A plug-in obstacle sensor for a drone's roof is housed in two cups, and this is the rear one; sizes run from the joint plane and the sensors' axis, rearward and up. The front cup's rim is 29.4 mm wide and 13.2 mm high with round ends, its top sunk to 5.85 mm over the middle 14.4 mm, and has four tongues 1 mm long; that cup's own plate in the well is 7.8 mm wide; inside lie the rear end of an 18 mm wide, 0.8 mm thick board, its underside at −3.9 mm and its end at 9.9 mm, a 3 mm light pointing rearward with its tip at 12.4 mm, two more pointing sideways in the joint plane, and a 5.2 mm dome pointing up there. The roof has a well with its floor at −16.3 mm, 12.3 mm wide but only 6.1 mm over its last 1.8 mm, which ends at 5.75 mm, and its side walls end in catch edges at −14.5 mm; a hand must plug the pod in and pull it off many times, with a connector 8.6 mm long between. 100,000 a year.

Since the side lights and the dome lie in the joint plane, this cup needs only half-holes for them, and they are laid in before closing. One full 3.2 mm hole at the back takes the rear light. Two slotted forks grip the board's end, so it needs no screws.

Below, a plate 5.8 mm wide fills the narrow end of the well; turned round, the pod will not enter, as the front cup's 7.8 mm plate is too wide for that end. Two separate legs, 1 mm thick and 2.9 mm wide, carry barbs 0.65 mm high that snap 0.5 mm under the catch edges. Over about 8.3 mm of free length that bend strains the ABS about 1%, which it bears repeatedly, and the barbs slope both ways so that a pull frees them.

The cup is moulded in black ABS with walls of about 1.1 mm. Its rim has a 0.3 mm ridge that melts in ultrasonic welding, which closes the pod without screws or glue.

CAD program (CadQuery, mm):

```python
"""Pod rear, in the drone's coordinates: the joint plane is y = -24.4, the sensors' axis z = 71.5, and +y is rearward."""

from math import radians, tan
import cadquery as cq

THIN = 1.1
DRAFT, RIB_DRAFT = 1.0, 0.6
PLAY = 0.15
WELD_RIDGE = 0.3  # the energy director of an ultrasonic weld, which melts into the other half
POD_Y, POD_Z = -24.4, 71.5
POD_MID = (POD_Y, 14.7, 6.6, 77.35)
POD_REAR = (-12.0, 12.8, 5.1, 76.5)
PORT_D, PORT_X, DOME_D = 5.2, 15.6, 5.2
HEADER_SOCKET_L = 8.6
HEADER_WAY = (1.5, HEADER_SOCKET_L / 2 + 0.2)  # half sizes of the connector's way through the well's floor and the pod's neck
NECK, WELL_Z, BARB, BARB_Z = (6.0, HEADER_WAY[1] + THIN), 55.2, 0.5, 57.0
NECK_PLATE = 2.9  # half width
POD_BOARD, POD_BOARD_AT = (18, 28, 0.8), (0, -28.5, 67.6)
POD_LEAD_IN = 0.6


def block(x0, x1, y0, y1, z0, z1):
    return cq.Workplane("XY").box(x1 - x0, y1 - y0, z1 - z0, centered=False).translate((x0, y0, z0))


def pod_section(row, wall=0.0, y=None):
    """Two round lobes, with a sunken strip between them on top."""
    wide, high, strip, flat = row[1] - wall, row[2] - wall, row[3] - wall, row[1] - row[2] + 0.3
    return (
        cq.Workplane("XZ", origin=(0, row[0] if y is None else y, 0))
        .moveTo(-flat, POD_Z + high)
        .lineTo(-7.2, strip)
        .lineTo(7.2, strip)
        .lineTo(flat, POD_Z + high)
        .threePointArc((wide, POD_Z), (flat, POD_Z - high))
        .lineTo(-flat, POD_Z - high)
        .threePointArc((-wide, POD_Z), (-flat, POD_Z + high))
        .close()
        .val()
    )


def pod_loft(*sections):
    return cq.Workplane(obj=cq.Solid.makeLoft(list(sections), True))


end = POD_REAR

half, inner_y = block(-30, 30, POD_Y, POD_Y + 40, 50, 85), end[0] - (THIN + 0.6)
board_z, (wide, deep) = POD_BOARD_AT[2], NECK

part = pod_loft(pod_section(POD_MID), pod_section(end, y=end[0] - 0.4), pod_section(end, 0.25))
ports = (
    cq.Workplane("YZ", origin=(-PORT_X, POD_Y, POD_Z))
    .circle(PORT_D / 2)
    .extrude(2 * PORT_X)
    .faces("|X")
    .edges()
    .chamfer(0.4)
    .intersect(half)
)
part = part.union(ports)

# Neck and clips
plate = NECK_PLATE
neck = (
    cq.Workplane("ZX", origin=(0, POD_Y + deep - THIN, 0))
    .polyline([
        (WELL_Z, -plate + POD_LEAD_IN),
        (WELL_Z, plate - POD_LEAD_IN),
        (WELL_Z + POD_LEAD_IN, plate),
        (65.9, plate),
        (65.9, -plate),
        (WELL_Z + POD_LEAD_IN, -plate),
    ])
    .close()
    .extrude(THIN, taper=DRAFT)
)
neck_bevel = (
    cq.Workplane("YZ")
    .polyline([(POD_Y + deep - 0.5, WELL_Z), (POD_Y + deep, WELL_Z), (POD_Y + deep, WELL_Z + 1)])
    .close()
    .extrude(wide, both=True)
)
shelf = (
    cq.Workplane("XZ", origin=(0, POD_Y + deep - THIN, (64.7 + 65.9) / 2))
    .rect(2 * plate, 65.9 - 64.7)
    .extrude(deep - THIN, taper=DRAFT)
)
clip = (
    cq.Workplane("XZ", origin=(0, POD_Y, 0))
    .polyline([
        (wide - 1, 65.7),
        (wide - 1, WELL_Z + 0.1),
        (wide - 0.1, WELL_Z + 0.1),
        (wide + PLAY + BARB, BARB_Z - 0.45),
        (wide, BARB_Z + 0.1),
        (wide, 65.7),
    ])
    .close()
    .extrude(-2.9)
)
part = part.union(neck.cut(neck_bevel)).union(shelf).union(clip).union(clip.mirror("YZ"))
part = part.cut(pod_loft(pod_section(POD_MID, THIN), pod_section(end, THIN - 0.07, inner_y)))
part = part.cut(pod_loft(pod_section(end, 1.15), pod_section(end, 1.3, end[0] - 0.6)))

# Forks that hold the board
fork_y = POD_BOARD_AT[1] + POD_BOARD[1] / 2 - 1.5
fork_l = inner_y + 0.3 - fork_y
spread = 2 * fork_l * tan(radians(RIB_DRAFT))
fork = (
    cq.Workplane("XZ", origin=(6, inner_y + 0.3, board_z + 0.7))
    .rect(1 + spread, 3.4 + spread)
    .extrude(fork_l, taper=RIB_DRAFT)
    .cut(block(5, 7, POD_Y, fork_y + 1.6, board_z - 0.02, board_z + 1.0))
)
part = part.union(fork).union(fork.mirror("YZ"))

port_bore = cq.Workplane("YZ", origin=(0, POD_Y, POD_Z)).circle(3.2 / 2).extrude(20, both=True)
dome_hole = cq.Workplane("XY", origin=(0, POD_Y, POD_Z)).circle((DOME_D + 0.2) / 2).extrude(85 - POD_Z)
header_way = block(-HEADER_WAY[0], HEADER_WAY[0], POD_Y, POD_Y + HEADER_WAY[1], 60, 67.5)
part = part.cut(port_bore).cut(dome_hole).cut(header_way)

rear_port = cq.Solid.makeCone(
    PORT_D / 2, PORT_D / 2 - 1.6 * tan(radians(DRAFT)), 1.6,
    cq.Vector(0, end[0] - 1, POD_Z), cq.Vector(0, 1, 0),
)
part = part.union(cq.Workplane(obj=rear_port))

# Energy director along the rim
outer, inner = (
    pod_loft(pod_section(POD_MID, THIN / 2 + e * 0.25), pod_section(POD_MID, THIN / 2 + e * 0.05, POD_Y - WELD_RIDGE))
    for e in (-1, 1)
)
ridge = (
    outer.cut(inner)
    .cut(block(-20, 20, -30, -20, POD_Z - 2.8, POD_Z + 2.8))
    .cut(block(-3.2, 3.2, -30, -20, 60, 85))
)
part = part.union(ridge)

rear_bore = cq.Workplane("ZX", origin=(0, inner_y - 1, POD_Z)).circle(3.2 / 2).extrude(end[0] + 2 - (inner_y - 1))
result = part.cut(rear_bore)
```
